- Closes the preload gap of two angular contact bearings on a ball screw and keeps it closed.
- Datum: screw axis, top of the upper inner ring; z up, in mm.
- Screw journal: M5×0.5, threaded up to z=3, then 4 across up to z=8.5.
- Inner ring 7.2 outside; the outer ring, bore 10.8, and the shield stand still beside it.
- A fixed sleeve of 11 bore surrounds it up to z=2.8.
- The coupling, 16.5 across, starts at z=3.4 and is fitted later.
- Turns at up to 1,500 rpm in both directions; carries up to 740 N along the axis when the stage hits a stop.
- Tightened from above. One per stage, 200 stages a year.

Only 3.4 mm lies between the bearing and the coupling, which rules out a standard nut with a counter-nut. This one is 2.8 mm high and leaves 0.6 mm of air.

The fine thread still gives 2.8 / 0.5 = 5.6 turns. Tightened to 1 N m, the nut clamps the inner rings with about 1 / (0.2 × 0.005) = 1,000 N, so that the 740 N of a stop can't part them. With both loads on the thread at worst, and half of its cylinder bearing, the shear is about 1,740 / (π × 4.7 × 2.8 × 0.5) = 84 MPa, which stainless steel 303 still bears. Thread locker holds it when the torque reverses.

A nose 7.2 mm across and 0.4 mm high touches the inner ring alone, so the body can't rub on the shield or outer ring. The body is 9.5 mm across and clears the sleeve by 0.75 mm. Flats for a spanner would be out of reach down there, so a slot 1.5 mm wide and 0.7 mm deep crosses the top. The screw stands up through the nut, so the slot takes a forked driver, bored over 5 mm and less than 11 mm across, not a plain blade. Nose and thread are turned in one chucking, so that the nut bears squarely.

The model, in FreeCAD:

```python
"""Lock nut."""

import FreeCAD as App
import Part
from FreeCAD import Vector

THREAD_LEAD_IN = 0.1
JOURNAL_D = 5
INNER_RING_D = 7.2
LOCK_NUT_D, LOCK_NUT_H, LOCK_NUT_NOSE = 9.5, 2.8, 0.4  # 5.6 turns of thread fit under the coupling, and bear 4 kN
LOCK_SLOT_W, LOCK_SLOT_DEPTH = 1.5, 0.7

nut = Part.makeCylinder(LOCK_NUT_D / 2, LOCK_NUT_H - LOCK_NUT_NOSE, Vector(0, 0, LOCK_NUT_NOSE))
nut = nut.fuse(Part.makeCylinder(INNER_RING_D / 2, LOCK_NUT_NOSE))  # bears on the inner ring only
nut = nut.cut(Part.makeCylinder(JOURNAL_D / 2, LOCK_NUT_H))
nut = nut.cut(Part.makeCone(JOURNAL_D / 2 + THREAD_LEAD_IN, JOURNAL_D / 2, THREAD_LEAD_IN))
slot = Part.makeBox(
    2 * LOCK_NUT_D, LOCK_SLOT_W, 2 * LOCK_SLOT_DEPTH,
    Vector(-LOCK_NUT_D, -LOCK_SLOT_W / 2, LOCK_NUT_H - LOCK_SLOT_DEPTH),
)
nut = nut.cut(slot)

result = nut.removeSplitter()
Part.show(result)
```
